- Base of a bracket that joins a fold actuator to a mast column. Four in each robot, 40 a year.
- Datum: the middle of the four threads in the column's flat face.
- Column: 120 mm wide, 8 mm wall, M8 threads at 40 mm either side and 30 mm above and below.
- Bracket eyes: two 12.7 mm lugs stand on the base, 26 mm apart, centred sideways. Their feet are 42 mm high, and their pin lies 22 mm above the datum and 50 mm off the column's face.
- Load on the pin: 8 kN, along the column with the mast upright. With the mast folded it stays nearly so on the lower two brackets, and turns nearly square into the face on the upper two.
- Brackets must be replaceable on site.
- Damp, salty air.

Upright is the worst case. There 8 kN acts 50 mm off the column and tips the base with 400 N m. Shared between upper and lower screws 60 mm apart, that is at most 400 / 0.06 / 2 = 3.3 kN on each M8, or 91 MPa.

The base is a 112 x 90 mm rectangle. Its width stays inside the 120 mm column. Its height leaves 2 mm above the lugs' feet, which reach 43 mm up from the middle, so both feet bear fully on it.

I use 12.7 mm stainless 304, laser-cut, the same thickness as the lugs, so the weld heats both alike. Four 9 mm holes take the screws. Their 13 mm heads clear the lugs by nearly 8 mm, enough for a key from the front. The corners have 5 mm radii.

The part in CadQuery (millimetres):

```python
"""Actuator plate."""

import cadquery as cq


def grid(us, vs):
    return [(u, v) for u in us for v in vs]


T13 = 12.7
CLEAR = {3: 3.4, 4: 4.5, 5: 5.5, 6: 6.6, 8: 9, 10: 11, 12: 13.5, 16: 17.5}
TUBE_HOLE = 40  # screws in a column's rear face, from its middle
BRACKET_BOLTS = grid((-TUBE_HOLE, TUBE_HOLE), (-30, 30))


result = (
    cq.Workplane("XY")
    .rect(112, 90)
    .extrude(T13)
    .edges("|Z")
    .fillet(5)
    .pushPoints(BRACKET_BOLTS)
    .circle(CLEAR[8] / 2)
    .cutThruAll()
)
```
